- Joins a robot joint's gear to the next link. Peak torque 150 N m, overload 195 N m.
- Heights from the link's face, which is 116 mm across with a 90 mm bore, 7 mm deep.
- Link: ten M4 threads on a 101 mm circle, every 30° but not at 0° and 180°. The joint must come off with these screws left in; their washers are 8 mm across.
- An M3 locating screw points inward at 0° and −3.3 mm, ending 41.7 mm from the axis.
- Gear ring at +7.5 mm: 85 mm across, taking twelve M4 screws on a 77 mm circle, the first at 15°.
- A 47 × 7 mm bearing ends at +7.5 mm, over a 1 mm spring.
- A hollow axle, 19.5 mm across, is fixed in the middle.
- The housing begins at +8 mm. A sealing ring, 112.8 mm inside, spans the gap.
- 4,500 a year.

Gear, bearing, axle and link must share one axis, so the flange is turned: a spigot for the link, a 3 mm deep recess for the gear ring, a bearing seat and the axle's bore.

To leave the screws in, each hole is a keyhole: a 9 mm eye for the washer and a 4.5 mm slot through 11°. That puts the eye's edge 1.2 mm beyond the tightened washer. With 4 kN a screw and a friction of 0.15, the ten hold 10 × 4,000 × 0.15 × 0.0505 = 303 N m.

The washer bears on only about 25 mm² beside its slot, or 160 MPa, on a rim 3.5 mm thick. Hence 7075-T6, with milled slots.

The gear's screw heads sink 4.2 mm into the spigot's end. A blind hole in the spigot takes the locating screw, and a 1.1 mm land at the rim carries the sealing ring.

The part in CadQuery (millimetres):

```python
"""Large output flange."""

import math
import cadquery as cq

PLAY = 0.02
PILOT_PLAY = 0.035
LEAD_IN = 0.5
EDGE = 0.3
CLEAR = {3: 3.4, 4: 4.5, 5: 5.5, 6: 6.6, 8: 8.5, 12: 14}
HEAD = {3: 5.5, 4: 7, 5: 8.5, 6: 10, 8: 13}
SPIGOT = 6
ALIGN_AT = 3.3
ALIGN_HOLE = 3.1
ALIGN_ROOM = 0.8
LAND = 1.1
WAVE_SPRING = 1
AXLE_STEP = 0.25

# Radii are about the joint's axis, heights from its output face; the port looks along +x.
neck, rim, nose = 58, 3.5, 56.4
screw, bolt_r, bolt_step = 4, 50.5, 30
twist, keyhole, pilot, align_length = 11, 9, 45, 16
gear_screws = 12
spline_r, spline_bolt_r, spline_foot = 42.5, 38.5, 7.5
bearing, axle = (17.5, 23.5, 7), (8.5, 10)


def polar(r, angle):
    return r * math.cos(math.radians(angle)), r * math.sin(math.radians(angle))


def broken(corners):
    """The points of an outline (r, z); a third number breaks that corner by a chamfer."""
    points = []
    for before, corner, after in zip(corners[-1:] + corners[:-1], corners, corners[1:] + corners[:1]):
        here = cq.Vector(*corner[:2])
        ends = [here + (cq.Vector(*p[:2]) - here).normalized() * corner[2] for p in (before, after)] if len(corner) > 2 else [here]
        points += [(p.x, p.y) for p in ends]
    return points


# Flange screws stand in two rows of five. The alignment screw is at 0 degrees, and 180 is left free.
bolt_angles = [a for a in range(0, 360, bolt_step) if a % 180]

# The front bearing floats in the output flange, on a wave spring that stands here.
flange_floor = spline_foot - bearing[2] - WAVE_SPRING

bore, seat_r, lip = axle[1] - AXLE_STEP, bearing[1], spline_foot + 3
output_flange_section = [
    (bore, -SPIGOT, EDGE), (pilot - PILOT_PLAY, -SPIGOT, LEAD_IN), (pilot - PILOT_PLAY, 0), (neck, 0, EDGE), (neck, rim - LAND, EDGE),
    (nose - PLAY, rim - LAND), (nose - PLAY, rim), (pilot, rim), (pilot, lip, EDGE), (spline_r, lip, LEAD_IN), (spline_r, spline_foot),
    (seat_r, spline_foot, LEAD_IN), (seat_r, flange_floor), (bore, flange_floor),
]

flange = (
    cq.Workplane("XZ")
    .polyline(broken(output_flange_section))
    .close()
    .revolve(360, (0, 0, 0), (0, 1, 0))
)

# spline screws and their heads
spline_screw_seat = screw + 0.2 - SPIGOT
flange = (
    flange.faces("<Z")
    .workplane()
    .polarArray(spline_bolt_r, 180 / gear_screws, 360, gear_screws)
    .cboreHole(CLEAR[screw], HEAD[screw] + 0.5, SPIGOT + spline_screw_seat)
)

# keyholes: a curved slot with an eye at its end
half = CLEAR[screw] / 2
end_x, end_y = polar(bolt_r, twist)
cap_x, cap_y = polar(half, twist + 90)
slot = (
    cq.Workplane("XY")
    .moveTo(bolt_r - half, 0)
    .threePointArc((bolt_r, -half), (bolt_r + half, 0))
    .threePointArc(polar(bolt_r + half, twist / 2), polar(bolt_r + half, twist))
    .threePointArc((end_x + cap_x, end_y + cap_y), polar(bolt_r - half, twist))
    .threePointArc(polar(bolt_r - half, twist / 2), (bolt_r - half, 0))
    .close()
    .extrude(rim)
)
eye = cq.Workplane("XY").center(end_x, end_y).circle(keyhole / 2).extrude(rim)
keyhole_cutter = slot.union(eye)
for angle in bolt_angles:
    flange = flange.cut(keyhole_cutter.rotate((0, 0, 0), (0, 0, 1), angle))

# seat of the alignment screw
align_depth = pilot + EDGE + align_length + ALIGN_ROOM - neck
align_hole = (
    cq.Workplane("YZ", origin=(pilot, 0, -ALIGN_AT))
    .circle(ALIGN_HOLE / 2)
    .extrude(-align_depth)
)

result = flange.cut(align_hole)
```
